Six battery cells in a drone, two rows of three at 22.8 mm both ways, are joined at one end so that the lower three feed the upper three, with up to 80 A in all. The lower three have their plus caps at this end; round each cap the can's rim is minus, and lies under a paper ring 0.25 mm thick. Taking the middle of the six as datum, the neighbouring conductors begin 38.6 mm to the left, and keep 4.4 mm above and below the middle line; a thin balance lead has to be soldered on without heating a cell, and another crosses the pack through the gap between four cells, 11.4 mm to the left on the middle line. We build 150 packs a year, and the piece is welded to the cell ends.

Each cell of the lower row feeds the one above it, so the current splits into three lanes of 27 A. In 0.3 mm copper, a lane 14 mm wide and 22.8 mm long has 0.09 milliohm and loses 0.07 W. One plate of 59.6 x 36.8 mm covers all six cells and keeps them level with one another. It crosses the minus rims of the lower three, and would short them but for the paper rings, so these must be in place and whole before it is welded.

The balance lead gets a tab, 3 mm wide with a 1 mm hole, 33 mm to the left on the middle line. There it lies between the cells and stays 4 mm or more from the neighbouring conductors. It is soldered before the strip is welded, so no cell is heated.

A 7 mm hole lets the other lead cross without touching. It lies between two lanes and takes nothing from either. The strip is laser-cut, polished free of burrs and nickel-plated for welding.

CAD program (FreeCAD, mm):

```python
"""Bridge strip."""

import FreeCAD as App
import Part
from FreeCAD import Vector

CELL_PITCH = 22.8
CUSP_D = 7
STRIP_T = 0.3
STRIP_W = 14
TAP_W = 3
TAP_HOLE = 1
TAP_SHORT = 1.2


def holes(*patterns):
    """Round holes through the strip: (diameter, places), ..."""
    return Part.makeCompound([
        Part.makeCylinder(diameter / 2, STRIP_T, Vector(x, y, 0))
        for diameter, places in patterns
        for x, y in places
    ])


def slot(x1, x2, y, width):
    """A slot along x, its ends centred at x1 and x2."""
    r = width / 2
    a, b = Vector(x1, y - r, 0), Vector(x2, y - r, 0)
    c, d = Vector(x2, y + r, 0), Vector(x1, y + r, 0)
    outline = Part.Wire([
        Part.LineSegment(a, b).toShape(),
        Part.Arc(b, Vector(x2 + r, y, 0), c).toShape(),
        Part.LineSegment(c, d).toShape(),
        Part.Arc(d, Vector(x1 - r, y, 0), a).toShape(),
    ])
    return Part.Face(outline).extrude(Vector(0, 0, STRIP_T))


def strip_plan(columns, rows):  # copper, 4.2 mm2 a lane: 0.09 milliohm from cell to cell, 0.07 W at 27 A
    """Whatever is soldered to a strip goes on a tab clear of the cells, and before the strip is welded to them."""
    length = (columns - 1) * CELL_PITCH + STRIP_W
    width = (rows - 1) * CELL_PITCH + STRIP_W
    plate = Part.makeBox(length, width, STRIP_T, Vector(-length / 2, -width / 2, 0))
    plate = plate.makeFillet(2.5, [e for e in plate.Edges if e.BoundBox.ZLength > STRIP_T / 2])
    slits = []  # a slit between each pair of spot welds
    for i in range(columns):
        for j in range(rows):
            x = (i - (columns - 1) / 2) * CELL_PITCH
            y = (j - (rows - 1) / 2) * CELL_PITCH
            slits.append(slot(x - 3, x + 3, y, 1))
    return plate.cut(Part.makeCompound(slits))


def balance_tab():
    """It runs along +x to its solder hole at the origin."""
    return slot(-STRIP_W / 4, 0, 0, TAP_W).cut(holes((TAP_HOLE, [(0, 0)])))


tab = balance_tab().rotated(Vector(0, 0, 0), Vector(0, 0, 1), 180)
tab = tab.translated(Vector(TAP_SHORT - 1.5 * CELL_PITCH, 0, 0))
strip = strip_plan(3, 2).fuse(tab).removeSplitter()
strip = strip.cut(holes((CUSP_D, [(-CELL_PITCH / 2, 0)])))  # it stands clear of a lead that crosses the pack

result = strip
Part.show(result)
```
